- Main half of a 720 V current transformer's case; insulates cable from coil, carries both terminals. 100,000 yearly.
- Datum: x from centre, y rearward from mid-depth, z from base. Case 44 x 30, top z 63.5.
- Cable: 21 mm, along y at z 28.4.
- Coil, same axis: 41.6 outside, 40.8 across side flats, eye 26.6, y -13.7 to 12.8.
- Terminals: x ±14, y ±5; foot 10 wide, z 52.5 to 53.7; pillar 8 wide above; 4.5 stem below. Front wire entry z 55.7. Each takes 1.2 N m and 80 N forward.
- Rear shell: 24 mm socket, y 7 to 15; four barbs 5.2 wide, z 8.25 and 47.25, catching at y -3.95, tips x ±20.65.
- Cover tab: inner face y -15.1, 1.8 mm holes at x ±4.8 above z 63.2; 1.2 mm sealing wire.
- Cover side walls: x ±20.9 to 22, down to z 60.85, from y -11.85 rearward.
- Feet: slots 11.3 x 1.4, 9 deep, from x ±7.5, z 2.7.
- Adapter grooves: 1.7 x 0.5, z 2.7, 51.5, 54.2.

The cable must stay insulated from the coil, so the whole window tube belongs to this piece. It tapers from 22.5 to 21.6 mm inside and ends in a 23.85 mm spigot that fills the socket for 8 mm.

The shell is injection moulded in flame-retardant polycarbonate, pulled along y with 0.55° draft. Its walls beside and above the coil and around the terminals run 13.65 mm past mid-depth, which keeps the seam there away from live parts.

Left solid, the plastic outboard of each trough would be 5 mm thick among 1.25 mm walls, and would sink or form voids. So a slot cores each lump from the front face, x ±18.8 to 20.1, z 51.3 to 54.3 and 8.5 mm deep, which leaves about 3 mm there and 1.4 mm in front of the terminal's slot.

Each terminal gets a T-slot with 0.1 mm of play a side at mid-depth. The slot takes the torque, and its closed front end takes the pull. A 7 mm trough leads the wire in.

Four bridges, 3.8 mm deep, catch the barbs. The flanks are notched through to the front face behind them, so the tool forms their backs without slides.

Two lugs carry square-bottomed teeth, 0.6 mm proud, that lock the cover's tab by 0.5 mm. A 1.6 mm hole in each lug passes the sealing wire.

CAD program (build123d, mm):

```python
"""Front shell."""

from build123d import *

SIDES = (-1, 1)
DRAFT = 0.55  # on every deep moulded wall but the bore, which has 0.86
PLAY, GAP = 0.1, 0.15
WIDTH, DEPTH, CASE_TOP = 44, 30, 63.5
WALL, FACE = 1.25, 1.3  # side walls and face walls
CORNER_R, FLOOR_R = 0.5, 0.3  # inside corners
HALF_W, HALF_D = WIDTH / 2, DEPTH / 2
ROOM_D = HALF_D - FACE
BORE, AXIS_Z = 22.5, 28.4  # window for an insulated cable of 21
REAR_BORE = 21.6  # the draft of a pin as long as the case
FIELD_D, FIELD_X, FIELD_DEEP = 9.6, 16.6, 0.25
NOTCH_H, NOTCH_ZS = 5.5, (5.5, 44.5)
FRONT_NOTCH_X = 17.7
FLANK_Z = 20.5
GROOVE_R, GROOVE_DEEP, GROOVE_ZS = 1, 0.5, (2.7, 51.5, 54.2)  # for an adapter to an IEC 60715 rail, which is an accessory
BEVEL_W, BEVEL_H = 0.3, 1.5
SLOT_X, SLOT_Z, RECESS_DEEP = (7.5, 18.8), (2.7, 4.1), 1.5  # for push-in screw feet, which are accessories
SLOT_DEEP = 9
TOWER_X, TOWER_Z, SHELF_Z, MOUTH_X = 7.2, 63, 55.6, 18.4
REBATE_X, REBATE_Z, POST_D = 20.7, 60.7, 3
RIM_Z = REBATE_Z + GAP
BRIDGE_D = 3.8
BRIDGE_X = 20
SLEEVE_L = ROOM_D - PLAY / 2  # round coil and terminals the front shell's walls run on to the rear face
SLEEVE_X, TRAY_Z = 20.35, 51.15  # the terminals' trays, inside the rear shell
TUBE_D = 25.8
SPIGOT_D = 23.85
TUBE_LAP, TUBE_LEAD = 8, 0.2
LUG_X, LUG_W, LUG_D, LUG_TOP = 4.8, 3.8, 3, 69.8
SEAL_D, SEAL_Z = 1.6, 65.5  # in the front lugs
TOOTH_W, TOOTH_H, TOOTH_LAND = 1.2, 1.4, 0.2
FRONT_TOOTH = (0.6, 0)
LEAD_IN = 0.7  # on lugs and troughs
HEIGHT = 70
LEDGE_TOP = 63.2
TERMINAL_X, TERMINAL_W, TERMINAL_L = 14, 8, 10
TERMINAL_Z = 52.5
FOOT_W = 10
FOOT_H = 1.2
TUNNEL_H = 4
TUNNEL_Z = FOOT_H + TUNNEL_H / 2
TROUGH_D = 7  # for the wire's insulation or a ferrule's collar
CORING_X, CORING_Z, CORING_DEEP = (18.8, 20.1), (51.3, 54.3), 8.5  # slots outboard of the troughs, against sinks and voids
SEAM = Plane.XZ
FACE_PLANE = Plane.XZ.offset(HALF_D)


def pair(u, v, mode=Mode.ADD):
    """A rectangle from u[0] to u[1] and from v[0] to v[1], and its twin on the left."""
    with Locations([(side * sum(u) / 2, sum(v) / 2) for side in SIDES]):
        Rectangle(abs(u[1] - u[0]), abs(v[1] - v[0]), mode=mode)


def patches(*spans):
    """A sketch of such pairs."""
    with BuildSketch() as sketch:
        for u, v in spans:
            pair(u, v)
    return sketch.sketch


def discs(d, *centres):
    with BuildSketch() as sketch:
        with Locations(*centres):
            Circle(d / 2)
    return sketch.sketch


def arches(w, bottom, top):
    """Two round-topped shapes, one at each lug."""
    with BuildSketch() as sketch:
        pair((LUG_X - w / 2, LUG_X + w / 2), (bottom, top - w / 2))
        with Locations([(side * LUG_X, top - w / 2) for side in SIDES]):
            Circle(w / 2)
    return sketch.sketch


def drafted(section, plane, start, end):
    """The section extruded from start to end along the plane's normal: true to size at the plane, narrowing that way."""
    prisms = []
    for region in section.faces():
        with BuildPart() as prism:
            with BuildSketch(plane.offset(start)):
                add(region)
            extrude(amount=end - start)
            draft([f for f in prism.faces() if abs(f.normal_at().dot(plane.z_dir)) < 0.5], plane, DRAFT)
        prisms.append(prism.solid())
    return Part(prisms)


def from_seam(section, depth, past=0):
    """The section extruded toward the face, from the seam or from so far past it."""
    return drafted(section, SEAM, -past, depth)


def rearward(section, start, end):
    """The section extruded from y = start to y = end, narrowing toward +y."""
    return drafted(section.mirror(Plane.XZ), Plane((0, start, 0), x_dir=(1, 0, 0), z_dir=(0, 1, 0)), 0, end - start)


def lead_in(y, z, deep, high, half_w=WIDTH):
    """A wedge along x that chamfers the edge at y, z."""
    with BuildPart() as part:
        with BuildSketch(Plane.YZ):
            Polygon((y, z), (y + deep, z), (y, z + high), align=None)
        extrude(amount=half_w, both=True)
    return part.part


def case_section(notch_x):
    """The case seen along the window: notched flanks that curve in toward the foot."""
    low, high = NOTCH_ZS
    with BuildSketch() as sketch:
        pair((0, HALF_W), (low + NOTCH_H, FLANK_Z))
        with Locations((0, FLANK_Z)):
            Circle(HALF_W, mode=Mode.INTERSECT)
        pair((0, notch_x), (0, CASE_TOP))
        for z in (0, low), (FLANK_Z, high), (high + NOTCH_H, CASE_TOP):
            pair((0, HALF_W), z)
    return sketch.sketch


def room():
    """The room for the coil, under the shelf and the terminals' trays."""
    with BuildSketch() as sketch:
        add(case_section(FRONT_NOTCH_X))
        pair((0, HALF_W), (SHELF_Z, CASE_TOP), Mode.SUBTRACT)
        offset(amount=-WALL, kind=Kind.INTERSECTION)  # all of the inside
        pair((SLOT_X[0] - WALL, HALF_W), (0, NOTCH_ZS[0]), Mode.SUBTRACT)
        pair((at_terminals(FOOT_W)[0] - PLAY - WALL, HALF_W), (TRAY_Z, SHELF_Z), Mode.SUBTRACT)
        offset(amount=-CORNER_R, kind=Kind.INTERSECTION)
        offset(amount=CORNER_R)
    with BuildPart() as part:
        add(from_seam(sketch.sketch, ROOM_D, SLEEVE_L))
        fillet(part.faces().sort_by(Axis.Y)[0].edges(), FLOOR_R)
    return part.part


def trays(play=0):
    """The shelf with both trays and their side walls."""
    return patches(((0, SLEEVE_X + play), (TRAY_Z - play, SHELF_Z + play)), ((MOUTH_X, SLEEVE_X + play), (SHELF_Z, CASE_TOP)))


def at_terminals(width):
    return TERMINAL_X - width / 2, TERMINAL_X + width / 2


def outside(notch_x):
    with BuildSketch() as outline:
        add(case_section(notch_x))
        for side in SIDES:
            Polygon((side * HALF_W, 0), (side * HALF_W, BEVEL_H), (side * (HALF_W - BEVEL_W), 0), align=None, mode=Mode.SUBTRACT)
        with Locations([(side * (HALF_W + GROOVE_R - GROOVE_DEEP), z) for side in SIDES for z in GROOVE_ZS]):
            Circle(GROOVE_R, mode=Mode.SUBTRACT)
    return from_seam(outline.sketch, HALF_D)


def pockets(rebate_d, floor_z, past=0):
    """What is hollowed from the seam in both shells, beside the room."""
    return [from_seam(patches(((TOWER_X, SLEEVE_X - WALL), (floor_z, CASE_TOP))), ROOM_D, past),  # terminal bays
            from_seam(patches(((0, TOWER_X - WALL), (floor_z, TOWER_Z - WALL))), ROOM_D),  # cored tower
            from_seam(patches(((0, TOWER_X + 1), (TOWER_Z, HEIGHT + 1))), HALF_D - LUG_D),  # tower behind the lugs
            from_seam(patches(((REBATE_X, HALF_W), (REBATE_Z, CASE_TOP))), rebate_d),  # rebates for the cover
            from_seam(patches(((SLOT_X[0], HALF_W - 1.5 * WALL), (WALL, NOTCH_ZS[0] - 1.5 * WALL))), HALF_D - SLOT_DEEP - WALL)]  # cored foot


def front_pockets():
    """Each terminal slides into a T-slot of this shell alone, which takes its torque."""
    floor = TERMINAL_Z - PLAY
    slots = patches((at_terminals(TERMINAL_W + 2 * PLAY), (floor, SHELF_Z + 1)), (at_terminals(FOOT_W + 2 * PLAY), (floor, TERMINAL_Z + FOOT_H + PLAY)),
                    (at_terminals(2 * (FRONT_NOTCH_X - WALL - TERMINAL_X)), (TRAY_Z - 1, floor)))
    return [room(), *pockets(HALF_D - POST_D, SHELF_Z, SLEEVE_L),
            from_seam(slots, TERMINAL_L / 2 + PLAY, SLEEVE_L),
            from_seam(patches(((TOWER_X, MOUTH_X), (SHELF_Z, CASE_TOP))), HALF_D),  # mouths
            from_seam(discs(TROUGH_D, *[(side * TERMINAL_X, TERMINAL_Z + TUNNEL_Z) for side in SIDES]), HALF_D)]  # troughs


def bore():
    with BuildPart(Location((0, 0, AXIS_Z), (-90, 0, 0))) as part:
        Cone(BORE / 2, REAR_BORE / 2, DEPTH)
    return part.part


def shell(body, hollows, tooth):
    """What both shells have: round fields, slots for the feet, and two lugs with a tooth each."""
    out, rise = tooth
    with BuildPart() as part:
        add(body)
        add(hollows, mode=Mode.SUBTRACT)
        with BuildSketch(FACE_PLANE):
            with Locations([(side * FIELD_X, AXIS_Z) for side in SIDES]):
                Circle(FIELD_D / 2)
        extrude(amount=-FIELD_DEEP, taper=45, mode=Mode.SUBTRACT)
        add(rearward(patches((SLOT_X, SLOT_Z)), -HALF_D, SLOT_DEEP - HALF_D), mode=Mode.SUBTRACT)
        add(rearward(patches((SLOT_X, (-1, SLOT_Z[1]))), -HALF_D, RECESS_DEEP - HALF_D), mode=Mode.SUBTRACT)
        with BuildSketch(FACE_PLANE):
            add(arches(LUG_W, TOWER_Z, LUG_TOP))
        extrude(amount=-LUG_D)
        add(lead_in(-HALF_D, HEIGHT, LEAD_IN + GAP, -3 * LEAD_IN), mode=Mode.SUBTRACT)
        with BuildSketch([Plane.YZ.offset(side * LUG_X) for side in SIDES]):
            with Locations((-HALF_D, LEDGE_TOP + PLAY)):
                Polygon((0, 0), (0, TOOTH_H), (-out, rise + TOOTH_LAND), (-out, rise), align=None)
        extrude(amount=TOOTH_W / 2, both=True)
    return part.part


def tube():
    shoulder = HALF_D - TUBE_LAP - GAP
    with BuildPart() as part:
        add(rearward(discs(TUBE_D, (0, AXIS_Z)), -ROOM_D, shoulder))
        add(rearward(discs(SPIGOT_D, (0, AXIS_Z)), shoulder, HALF_D))
        chamfer(part.faces().sort_by(Axis.Y)[-1].edges(), TUBE_LEAD)
    return part.part


low, high = NOTCH_ZS
bridges = patches(((BRIDGE_X, HALF_W), (low - 1, FLANK_Z + 1)), ((FRONT_NOTCH_X, HALF_W), (low + NOTCH_H, FLANK_Z + 1)),
                  ((BRIDGE_X, HALF_W), (high - 1, high + NOTCH_H + 0.5)))
with BuildSketch() as sleeve:
    add(case_section(FRONT_NOTCH_X))
    pair((0, HALF_W), (low + NOTCH_H, high), Mode.INTERSECT)
    pair((FRONT_NOTCH_X - WALL, FRONT_NOTCH_X), (low + PLAY, SHELF_Z))
    add(trays())
    pair((MOUTH_X, REBATE_X), (RIM_Z, CASE_TOP))
with BuildPart() as body:
    add(outside(FRONT_NOTCH_X))
    add(from_seam(bridges, BRIDGE_D))
    add(rearward(sleeve.sketch, 0, SLEEVE_L))
with BuildPart() as part:
    add(shell(body.part, front_pockets(), FRONT_TOOTH))
    add(rearward(patches((CORING_X, CORING_Z)), -HALF_D, CORING_DEEP - HALF_D), mode=Mode.SUBTRACT)
    add(tube())
    add(bore(), mode=Mode.SUBTRACT)
    with Locations(FACE_PLANE):
        with Locations([(side * LUG_X, SEAL_Z) for side in SIDES]):
            Hole(SEAL_D / 2, LUG_D)
        with Locations([(side * TERMINAL_X, TERMINAL_Z + TUNNEL_Z) for side in SIDES]):
            Cone(TROUGH_D / 2 - LEAD_IN / 2, TROUGH_D / 2 + LEAD_IN / 2, LEAD_IN, align=(Align.CENTER, Align.CENTER, Align.MAX), mode=Mode.SUBTRACT)

result = part.part
```
